- Hinge pin between a stamped link and a cast ear in a bicycle derailleur; four per derailleur, 800,000 a year.
- Datum: middle of the pin's length.
- The ear is 10.1 mm wide with a 3.5 mm hole, and it turns on the pin through 38° at each full shift.
- The link's two flanges lie from 5.25 to 6.75 mm at either side. Their 3.5 mm holes are countersunk at 90° to 4.4 mm at the outer faces. The pin must stay fast in them for life and not stand proud.
- The flanges are case-hardened and must not be bent during fitting.
- Worst load: about 300 N across one end, with the wire forced against a stop that lies to one side of the link.
- Oiled now and then; rain and road salt.

A pin that can be closed with little force suits hard, thin flanges. I cold head it from soft C10C steel and zinc plate it.

The shank is 3.44 mm, which leaves 0.06 mm of running clearance in the ear. Both ends are hollow, 2.4 mm across and 2 mm deep. One end is headed to fill its countersink. The other stays plain, passes through the holes, and is spread afterwards. Both finish flush at 13.5 mm overall.

The hollows reach just past the joint between flange and ear, so that is the weak section. Its area is π/4 × (3.44² − 2.4²) = 4.8 mm², and 300 N gives 63 MPa in shear. Soft steel carries that easily.

The model, in FreeCAD:

```python
"""Link pin."""

import FreeCAD as App
import Part
from FreeCAD import Vector

PIN_HOLE, PIN_PLAY, PIN_HEAD = 3.5, 0.06, 4.4
PIN_HOLLOW, PIN_HOLLOW_DEPTH = 2.4, 2
LINK_W = 13.5


def mirrored(corners):
    """The way back along these corners, on the other side of y = 0."""
    return [(x, -y) for x, y in reversed(corners)]


def pin_end():
    """Section of a link pin's hollow end, spread into the countersink of a flange."""
    shank, end, hollow = (PIN_HOLE - PIN_PLAY) / 2, LINK_W / 2, PIN_HOLLOW / 2
    floor = end - PIN_HOLLOW_DEPTH
    return [
        (0, floor),
        (hollow / 2, floor),
        (hollow, floor + 0.4),
        (hollow, end - 0.3),
        (hollow + 0.3, end),
        (PIN_HEAD / 2, end),
        (shank, end - PIN_HEAD / 2 + shank),
    ]


points = [Vector(x, 0, y) for x, y in pin_end() + mirrored(pin_end())]
section = Part.Face(Part.makePolygon(points + points[:1]))
pin = section.revolve(Vector(0, 0, 0), Vector(0, 0, 1), 360)

result = pin
Part.show(result)
```
